An operator steers a hanging gripper with both hands and needs something to hold. The gripper's beam is 40 mm wide; your part lies across its top near the front end, and that crossing is the datum.

Each hand gets a rubber grip, 120 mm long, for a 25 mm bar. A control pod, 40 mm long and bored for the same bar, sits 2 mm behind each grip, where the thumb reaches it. Grips and pods slide on from the free ends and need straight bar under them. The hands should be 400 to 500 mm apart and point towards the operator.

Normal steering takes up to 50 N; allow 100 N on one grip in any direction. Hands are on it all shift, in oil mist. We need 20 a year, one per gripper.

Grips and pods fix the outside at 25 mm. Tube with a 2 mm wall is light at the end of the arm and strong enough: 100 N at a grip's end, 340 mm from the crossing, gives at most 34 N m over 0.77 cm³, or 44 MPa.

The form is a single U, bent from one length of S235 tube, so there are no joints for hands to catch on. The legs are 460 mm apart, between centres. Both bends have a 75 mm radius, three times the diameter, which a plain tube bender makes with little flattening.

Each leg is 250 mm long from the crossbar's centre line. The bend uses 75 mm of that, and 175 mm stay straight. Grip, gap and pod need 120 + 2 + 40 = 162 mm, so 13 mm are left. The crossbar keeps 310 mm straight, and is welded across the beam at its middle.

CAD program (build123d, mm):

```python
"""Handlebar."""

from build123d import *

BAR_D = 25
BAR_WALL = 2
BAR_R = 75
BAR_WIDE = 460
BAR_LONG = 250

with BuildPart() as piece:
    with BuildLine():
        FilletPolyline((BAR_LONG, -BAR_WIDE / 2), (0, -BAR_WIDE / 2), (0, BAR_WIDE / 2), (BAR_LONG, BAR_WIDE / 2), radius=BAR_R)
    with BuildSketch(Plane((BAR_LONG, -BAR_WIDE / 2, 0), z_dir=(-1, 0, 0))):
        Circle(BAR_D / 2)
        Circle(BAR_D / 2 - BAR_WALL, mode=Mode.SUBTRACT)
    sweep()

result = piece.part
```
